Two connector boxes hang at the back of a robot's base, over a gap in its round drum cover. This part holds them and closes the gap. Heights are from the floor, and widths from the robot's middle plane.

- Base pad: a flat face with four M8 threads at ±50 mm, 121 and 139 mm high. Below 110 mm the base stands further out.
- The gap is ±111 mm wide. The drum's edges lie at least 8 mm inside the pad's plane.
- A turntable sweeps past from 470 mm upward, and a gauge pin under it from 462 mm.
- Boxes: 230 mm wide and 140 mm high, centred at 232 and 382 mm. Each has four M6 screws at ±84 mm, 36 mm above and below its centre, and a 51 mm cable gland that passes through at 79 mm to one side.
- Someone pushing in a plug leans on the upper box with 200 N.
- Oil mist and splashes. 1,000 a year.

The only fixing is a low pad, so the panel stands up from it as a cantilever. A 200 N push at 382 mm acts 243 mm above the upper screws and bends the sheet with 49 N m. Flat 4 mm steel would give about 3 mm at the plug. Bending both sides outward into 45 mm flanges makes a channel over a hundred times stiffer. But the screws hold only its web, and some 50 mm of that bends like flat sheet before the flanges take over, so the plug still gives 1 to 2 mm. The drum's edges lie 8 mm behind, so the panel doesn't touch them. The two screw rows are only 18 mm apart, so the M8 screws share roughly 2.7 kN, which they hold easily.

The panel is 280 mm wide, so it laps the drum's edges by 29 mm a side and leaves about 20 mm between boxes and flanges. It runs from 111 to 458 mm high, clear of the base below and, by 4 mm, of the pin under the turntable above. The gland holes are 53 mm, 2 mm over the glands.

It is laser-cut from mild steel, brushed, bent twice and powder-coated. All holes are in the flat web, away from the bends.

CAD program (CadQuery, mm):

```python
"""Rear panel. It lies on its back: Y is the height from the floor, and X the width from the middle plane. Z = 0 is the pad's face, and Z points away from the robot."""

import cadquery as cq


def grid(xs, ys):
    return [(x, y) for x in xs for y in ys]


CLEARANCE = {3: 3.4, 4: 4.5, 5: 5.5, 6: 6.6, 8: 9, 10: 11, 12: 13.5, 16: 17.5}
DRUM_LOW = 110
DRUM_HIGH = 462
PANEL_HALF = 140
PANEL_SHEET = 4
PANEL_DEPTH = 45
PANEL_SCREWS = grid((-50, 50), (121, 139))
BOX_LEVELS = (232, 382)
BOX_SCREWS = grid((-84, 84), (-36, 36))
BOX_OUTLET = (79, 0)
OUTLET_D = 50

low = DRUM_LOW + 1
length = DRUM_HIGH - 4 - low

# Sheet bent to a radius of 1.5 thicknesses
inside = (
    cq.Workplane("XY", origin=(0, low, PANEL_SHEET))
    .box(2 * (PANEL_HALF - PANEL_SHEET), length, PANEL_DEPTH - PANEL_SHEET, centered=(True, False, False))
    .edges("|Y and <Z")
    .fillet(1.5 * PANEL_SHEET)
)
panel = (
    cq.Workplane("XY", origin=(0, low, 0))
    .box(2 * PANEL_HALF, length, PANEL_DEPTH, centered=(True, False, False))
    .edges("|Y and <Z")
    .fillet(2.5 * PANEL_SHEET)
    .cut(inside)
    .edges("|X and >Z")
    .fillet(6)
)

face = cq.Workplane("XY", origin=(0, 0, PANEL_SHEET))
result = (
    panel.copyWorkplane(face)
    .pushPoints(PANEL_SCREWS)
    .hole(CLEARANCE[8])
    .pushPoints(grid(BOX_OUTLET[:1], BOX_LEVELS))
    .hole(OUTLET_D + 3)
    .pushPoints([(x, y + level) for level in BOX_LEVELS for x, y in BOX_SCREWS])
    .hole(CLEARANCE[6])
)
```
